- The live face that a truck shows to its charging dock.
- Dock contact: sprung, 10 mm wide, arriving up to 30 mm to either side of the strip's middle. It slides a little each time.
- Behind it: a flat insulating panel, and two metal sleeves of 8 mm diameter, bored 4.3 mm for M4 screws, at 44 mm to each side of the middle. The current leaves through one of them.
- A second live strip lies parallel, 23 mm away centre to centre; leave at least 8 mm bare between them.
- Current: 20 A at 48 V.
- Nothing may stand proud of the contact face.
- Two per truck, 400 a year.

The contact can reach 35 mm from the middle, so the clean face must run at least that far. With screws at ±44 mm, their countersinks begin at 39.5 mm and the contact never crosses one. That gives a length of 102 mm.

The width is 12 mm. It holds a 9 mm countersink with 1.5 mm on each side and leaves 11 mm bare to the other strip. In 3 mm sheet the M4 heads sink flush, and there is metal to wear. The section of 36 mm² carries 20 A at 0.6 A/mm², so it stays cool.

Brass C260 conducts well and does not rust under a contact that wipes it. The strip is laser-cut with 1.5 mm corners, then drilled and countersunk in a jig and tumbled to take off the burrs.

The part in FreeCAD (millimetres):

```python
"""Contact strip."""

import FreeCAD as App
import Part
from FreeCAD import Vector

STRIP_L = 102
STRIP_H = 12
STRIP_T = 3
STRIP_SCREW_X = 44
CLEAR = {3: 3.4, 4: 4.5, 5: 5.5, 6: 6.6, 8: 9}
SUNK_HEAD = 2.24
DOWN = Vector(0, 0, -1)
SIDES = (-1, 1)


def drilled(shape, spots, way, diameter, depth):
    for spot in spots:
        shape = shape.cut(Part.makeCylinder(diameter / 2, depth, spot, way))
    return shape


def countersunk(shape, spots, way, size, depth):
    shape = drilled(shape, spots, way, CLEAR[size], depth)
    for spot in spots:
        shape = shape.cut(Part.makeCone(SUNK_HEAD * size / 2, size / 2, (SUNK_HEAD - 1) * size / 2, spot, way))
    return shape


def make_contact_strip():
    contact = Part.makeBox(STRIP_L, STRIP_H, STRIP_T, Vector(-STRIP_L / 2, -STRIP_H / 2, 0))
    corners = [e for e in contact.Edges if e.BoundBox.ZLength > STRIP_T / 2]
    contact = contact.makeFillet(1.5, corners)
    return countersunk(contact, [Vector(s * STRIP_SCREW_X, 0, STRIP_T) for s in SIDES], DOWN, 4, STRIP_T)


result = make_contact_strip()
Part.show(result)
```
